Three pressure regulators sit in a small box that hangs on the side of a clean-room machine. The wall wanted here closes the box toward the machine and carries all of it.

- The box's shell is 1.5 mm sheet, 170 mm deep and 187 mm high outside, and open below. At the front its top is bent down with a 3 mm outside radius; at the rear the corner is square.
- The machine's cover has four 4.5 mm holes, 60 mm either side of the box's middle, at 45 and 160 mm above the box's lower edge.
- Spacers, 8 mm long and 10 mm across, keep the box off the cover.
- M4 screws come from inside the cover and reach 6 mm beyond the spacers. The box is already complete by then, so nobody should have to hold nuts in it.
- A hand may press on the farthest knob, 182 mm out from this wall, with 100 N.
- 120 a year, indoors at 22 °C.

This wall is both lid and bracket. A flat plate is enough, laser-cut from 2 mm DC01 steel, welded to the shell and powder-coated with it.

The outline is the shell's own, 170 x 187 mm, so the plate covers the sheet's edges and can be welded along them. Its front upper corner has a 3 mm radius to follow the bend.

The four holes are threaded M4 in the plate itself. The screws can then be driven from inside the cover, with no nuts to hold in the finished box.

The plate is thicker than the shell because of these threads: 2 mm gives 2 / 0.7 = 2.9 turns. A hand on the farthest knob pulls on the two upper screws, 115 mm above the lower ones, with 100 × 182 / 115 = 158 N together. That is little even for a single M4 thread in steel.

CAD program (FreeCAD, mm):

```python
"""Regulator box back."""

import FreeCAD as App
import Part
from FreeCAD import Vector

SHEET = 2
REG_D = 170
REG_H = 187
REG_SCREWS = [(y, z) for y in (-60, 60) for z in (45, 160)]


def make_regulator_box_end():
    plate = Part.makeBox(SHEET, REG_D, REG_H, Vector(-SHEET, -REG_D / 2, 0))
    corner = Vector(-SHEET / 2, -REG_D / 2, REG_H)
    return plate.makeFillet(3, [e for e in plate.Edges if e.CenterOfMass.isEqual(corner, 1e-4)])


def make_regulator_box_back():
    holes = [Part.makeCylinder(4 / 2, SHEET, Vector(0, y, z), Vector(-1, 0, 0)) for y, z in REG_SCREWS]
    return make_regulator_box_end().cut(holes)


result = make_regulator_box_back()
Part.show(result)
```
